The second stage of a track gearbox needs a small gear to drive a 50-tooth wheel at a reduction of 3.57:1. The wheel has module 1.25, a 20° pressure angle, a profile shift of −0.3 and a face 10.5 mm wide, and its axis is 40.05 mm away. The small gear sits on a 9.525 mm hexagon shaft, in 13.5 mm of length between a bearing and the hub of another gear. The wheel's face begins 1 mm from the bearing end of that space. The bearing's inner ring is 14.3 mm across, and its outer ring must not be touched. With both motors stalled it passes 17.4 N m. Production is 400 a year.

The ratio gives 50 / 3.57 = 14 teeth. At 20° a standard gear is undercut below 17, so the teeth are shifted outward by 0.3, which the wheel's −0.3 balances at the given centres.

The tooth load is 17.4 / 0.00875 = 2.0 kN. On the wheel's 10.5 mm face, with a form factor of 0.3, the root sees about 500 MPa. That needs hardened 42CrMo4. The blank is turned and broached, then hobbed.

The face is 12.5 mm wide, so it covers the wheel's face with 2 mm over. A hub 1 mm long and 14 mm in diameter meets only the bearing's inner ring and keeps the 20.75 mm teeth off the outer one.

The hexagon bore has 0.1 mm of play. At its corners 2 mm of metal remains under the tooth roots. A keyway would cut deeper.

The part in CadQuery (millimetres):

```python
"""Cluster pinion."""

import math
import cadquery as cq

LEAD_IN = 0.3
MODULE = 1.25  # second stage: the nearest hob to 20 diametral pitch
PRESSURE_ANGLE, BACKLASH, SHIFT = 20, 0.08, 0.3
PINION_TEETH = 14
SMALL_HEX = 9.525
HEX_PLAY = 0.1
PINION_FACE = 12.5
GEAR_HUB_H = 1
SMALL_HUB_D = 14
CLUSTER_PINION = (PINION_TEETH, SHIFT, PINION_FACE, SMALL_HUB_D, 1, SMALL_HEX)


def polar(r, angle, about=(0, 0)):
    return about[0] + r * math.cos(math.radians(angle)), about[1] + r * math.sin(math.radians(angle))


def gear_tip_r(teeth, shift, module=MODULE):
    return module * (teeth / 2 + 1 + shift)


def lead_ins(body, bore, bottom, top):
    """Countersinks both mouths of a bore along z."""
    for z, way in ((bottom, 1), (top, -1)):
        body = body.cut(
            cq.Workplane(
                obj=cq.Solid.makeCone(
                    bore / 2 + LEAD_IN, bore / 2 - LEAD_IN, 2 * LEAD_IN, cq.Vector(0, 0, z), cq.Vector(0, 0, way)
                )
            )
        )
    return body


def gear_outline(plane, teeth, shift, module, pressure_angle):
    """Involute teeth, one of them on +x."""
    pitch, pressure = module * teeth / 2, math.radians(pressure_angle)
    base, tip, root = pitch * math.cos(pressure), gear_tip_r(teeth, shift, module), pitch - module * (1.25 - shift)
    involute = lambda r: math.tan(math.acos(min(base / r, 1))) - math.acos(min(base / r, 1))
    thick = module * (math.pi / 2 + 2 * shift * math.tan(pressure)) - BACKLASH
    half = lambda r: math.degrees(thick / (2 * pitch) + involute(pitch) - involute(r))
    step = 360 / teeth
    start = max(base, root)
    middle = (start + tip) / 2

    outline = plane.moveTo(*polar(root, -half(root)))
    for k in range(teeth):
        angle = k * step
        if base > root:
            outline = outline.lineTo(*polar(base, angle - half(base)))
        outline = (
            outline.threePointArc(polar(middle, angle - half(middle)), polar(tip, angle - half(tip)))
            .threePointArc(polar(tip, angle), polar(tip, angle + half(tip)))
            .threePointArc(polar(middle, angle + half(middle)), polar(start, angle + half(start)))
        )
        if base > root:
            outline = outline.lineTo(*polar(root, angle + half(base)))
        outline = outline.threePointArc(
            polar(root, angle + step / 2), polar(root, angle + step - half(root))
        )
    return outline.close()


def gear(teeth, shift, face, hub_d, hubs, bore, module=MODULE, pressure_angle=PRESSURE_ANGLE):
    height = face + hubs * GEAR_HUB_H
    plane = cq.Workplane("XY").workplane(offset=GEAR_HUB_H)
    across_corners = (bore + HEX_PLAY) / math.cos(math.radians(30))
    wheel = (
        gear_outline(plane, teeth, shift, module, pressure_angle)
        .extrude(face)
        .union(cq.Workplane("XY").circle(hub_d / 2).extrude(height))
        .cut(cq.Workplane("XY").polygon(6, across_corners).extrude(height))
    )
    return lead_ins(wheel, bore, 0, height)


result = gear(*CLUSTER_PINION)
```
